A drone's battery and avionics lie under an opening in the top of its fuselage, and this part closes it flush with the rounded hull. Measured from the opening's front edge, it is 454 mm long; its half width is 58 mm beside the battery, 80 mm from 330 to 422, and 61 mm at the back. It rests on a deck up to 46 mm below the hull's crown; from 26 to 430 the deck is open, over battery and avionics. M4 nuts wait on the middle line at 15 and 442. Battery leads arch 34 mm above the deck. An antenna mast stands at 374 on the middle line: 12 mm stalk, 20 mm foot, foot seat 39 mm above the deck. The next hatch reaches in with two 10 mm wide tongues, 24 to 34 mm either side of the middle, from 434 back. It must bear a 50 N thumb, dew and showers; 200 a year.

Moulded bead foam suits a large, light cover that gets knocked. The battery leads need 34 mm, so the underside is hollow: a 5 mm skin under the crown and a rim, 4 mm thick at its foot, which rests on the deck at both ends and bridges the 404 mm between. A 50 N thumb midway bends the hatch by 50 × 404 / 4 = 5,050 N mm; over a section modulus of some 4,400 mm³ that is about 1.1 MPa. The skin right under the thumb is asked for more, about 1.6, where dense bead foam bears about 2.

The sides taper by 1.5°. That frees the part from its mould and lets it drop into the opening with 0.3 mm of gap. Bosses stand down round both screws and the mast, where a thin skin would crush.

The screw wells are drilled 14 mm wide right through, leaving room for a hard seat to be bonded in under each screw head. A 12.1 mm hole takes the mast's stalk, with a 20.4 mm recess for its foot. Two notches at the back take the neighbour's tongues with 0.6 mm round them.

The model, in CadQuery:

```python
"""Hatch, in the aircraft's frame: y runs aft from -274 at the opening's front edge, z up from 162 at the deck."""

import math
import cadquery as cq

DRAFT = 1.5  # of the foam mouldings
GLUE = 0.1  # bond line
PLAY = 0.2  # the least clearance of printed and cut pieces
HULL = [(-317, 3, 114, 117, 120), (-311, 28, 96, 118, 140), (-297, 49, 79, 120, 160), (-272, 67, 65, 123, 179),
        (-232, 83, 54, 126, 194), (-177, 94, 47, 129, 204), (-106, 101, 42, 134, 208), (-16, 104, 37, 139, 207),
        (85, 102, 35, 139, 203), (185, 95, 37, 139, 198), (285, 83, 43, 139, 190), (386, 72, 54, 138, 182),
        (486, 61, 68, 134, 173), (587, 46, 87, 131, 159), (667, 33, 103, 129, 148), (712, 22, 113, 127, 141),
        (728, 12, 120, 127, 135), (733, 3, 124, 127, 130)]
HULL_FULLNESS = 2.4  # 2 is an ellipse
HATCH_Z = 162  # underside of both hatches
HATCH = [(0, -274), (44, -269), (53, -259), (57, -226), (58, 52), (80, 56), (80, 148), (74, 157), (61, 165), (61, 178), (0, 180)]
HATCH_TOP, HATCH_GAP = 210, 0.3
HATCH_KEY_X, HATCH_KEY_Y = (24, 34), (160, 183)  # two tongues of the rear hatch lie in notches of the main one
HATCH_SKIN, HATCH_RIM, BOSS_D = 5, 4, 22
HATCH_SCREWS = [(0, -259), (0, 168)]
WELL_D = 14
MAST_Y, MAST_D, MAST_FOOT_D, MAST_SEAT = 100, 12, 20, 201


def running_total(steps):
    """The distance from the start to each mark."""
    marks = [0]
    for step in steps:
        marks.append(marks[-1] + step)
    return marks


def interval(marks, s):
    """The index of the last mark that is not beyond s."""
    return sum(mark <= s for mark in marks) - 1


def faired(rows, count):
    """Rows at even steps on curves that pass through the given ones without overshoot."""
    steps = [math.hypot(b[0] - a[0], max(abs(v - u) for u, v in zip(a[1:], b[1:]))) for a, b in zip(rows, rows[1:])]
    rates = [[(v - u) / h for u, v in zip(a, b)] for a, b, h in zip(rows, rows[1:], steps)]
    inner = [[2 * p * q / (p + q) if p * q > 0 else 0 for p, q in zip(a, b)] for a, b in zip(rates, rates[1:])]
    slopes, marks, out = [rates[0], *inner, rates[-1]], running_total(steps), []
    for i in range(count):
        s = i * marks[-1] / (count - 1)
        k = min(interval(marks, s), len(steps) - 1)
        t, h = (s - marks[k]) / steps[k], steps[k]
        out.append([(1 + 2 * t) * (1 - t) ** 2 * a + t * (1 - t) ** 2 * h * p + t * t * (3 - 2 * t) * b + t * t * (t - 1) * h * q
                    for a, b, p, q in zip(rows[k], rows[k + 1], slopes[k], slopes[k + 1])])
    return out


def hull_section(y, half, bottom, widest, top):
    """A fuselage frame. It leans by the draft where it meets the seam."""
    lean, points = math.tan(math.radians(DRAFT)) * half, []
    for k in range(401):
        turn = k * math.pi / 400
        out, up = (abs(v) ** (2 / HULL_FULLNESS) for v in (math.sin(turn) * (0 < k < 400), math.cos(turn)))
        high = top - widest if k < 200 else bottom - widest
        points.append(cq.Vector(half * out, y, widest + (high - math.copysign(lean, high) * out) * up))
    run = running_total([(b - a).Length for a, b in zip(points, points[1:])])
    spots = [(interval(run, s), s) for s in (run[-1] * k / 14 for k in range(1, 14))]
    even = [points[0], *(points[i] + (points[i + 1] - points[i]) * ((s - run[i]) / (run[i + 1] - run[i])) for i, s in spots), points[-1]]
    ways = [cq.Vector(way * half, 0, -2 * lean).normalized() * (run[-1] / 14) for way in (1, -1)]
    side = cq.Edge.makeSpline(even, tangents=ways, parameters=list(range(15)), scale=False)
    return cq.Wire.assembleEdges([side, side.mirror("YZ")])


hull = cq.Workplane(obj=cq.Solid.makeLoft([hull_section(*row) for row in faired(HULL, 56)]))


def both_sides(half):
    """The whole outline from its left half, which begins and ends on the middle line."""
    return [*half, *((-x, y) for x, y in half[-2:0:-1])]


SLOPE = math.tan(math.radians(DRAFT))


def hatch_outline(half, inset, z):
    return (
        cq.Workplane("XY", origin=(0, 0, z))
        .polyline(both_sides(half))
        .close()
        .offset2D(-inset, "intersection")
    )


def hatch_prism(half, gap, bottom):
    top_wire = hatch_outline(half, gap, HATCH_TOP).val()
    bottom_wire = hatch_outline(half, gap + (HATCH_TOP - bottom) * SLOPE, bottom).val()
    return cq.Workplane(obj=cq.Solid.makeLoft([top_wire, bottom_wire]))


def hatch_keys(grow, taper):
    """The room round the rear hatch's two tongues; the size holds where they meet the hull's skin."""
    top = HATCH_TOP - 10
    depth = top - HATCH_Z + 2
    width = HATCH_KEY_X[1] - HATCH_KEY_X[0] + 2 * grow
    length = HATCH_KEY_Y[1] - HATCH_KEY_Y[0] + 2 * grow
    narrowing = 2 * depth * math.tan(math.radians(taper))
    key = (
        cq.Workplane("XY", origin=(sum(HATCH_KEY_X) / 2, sum(HATCH_KEY_Y) / 2, top))
        .rect(width, length)
        .workplane(offset=-depth)
        .rect(width - narrowing, length - narrowing)
        .loft()
    )
    return key.union(key.mirror("YZ"))


def hatch_plug(half, bosses, walls):
    """A hatch before the hull's skin trims its top: hollow from below, with a rim and bosses."""
    hollow = hatch_outline(
        half, HATCH_RIM + HATCH_GAP + (HATCH_TOP - HATCH_Z) * SLOPE, HATCH_Z - 1
    ).extrude(HATCH_TOP - HATCH_Z, taper=1)
    for boss in bosses:
        hollow = hollow.cut(
            cq.Workplane(obj=cq.Solid.makeCone(BOSS_D / 2, BOSS_D / 2 + 60 * SLOPE, 60, pnt=cq.Vector(*boss)))
        )
    hollow = hollow.cut(walls).intersect(hull.translate((0, 0, -HATCH_SKIN)))
    return hatch_prism(half, HATCH_GAP, HATCH_Z).cut(hollow)


bosses = [*((x, y, HATCH_Z - 2) for x, y in HATCH_SCREWS), (0, MAST_Y, MAST_SEAT - 14)]
plug = hatch_plug(HATCH, bosses, hatch_keys(HATCH_RIM + 2, DRAFT)).cut(hatch_keys(2 * HATCH_GAP, -DRAFT))

mast_seat = (
    cq.Workplane("XY", origin=(0, MAST_Y, MAST_SEAT))
    .circle(MAST_FOOT_D / 2 + PLAY)
    .extrude(6)
)
mast_hole = (
    cq.Workplane("XY", origin=(0, MAST_Y, HATCH_TOP))
    .circle((MAST_D + GLUE) / 2)
    .extrude(-32)
)
wells = (
    cq.Workplane("XY", origin=(0, 0, HATCH_TOP))
    .pushPoints(HATCH_SCREWS)
    .circle(WELL_D / 2)
    .extrude(-(HATCH_TOP - HATCH_Z + 6))
)

result = plug.intersect(hull).cut(mast_seat).cut(wells).cut(mast_hole)
```
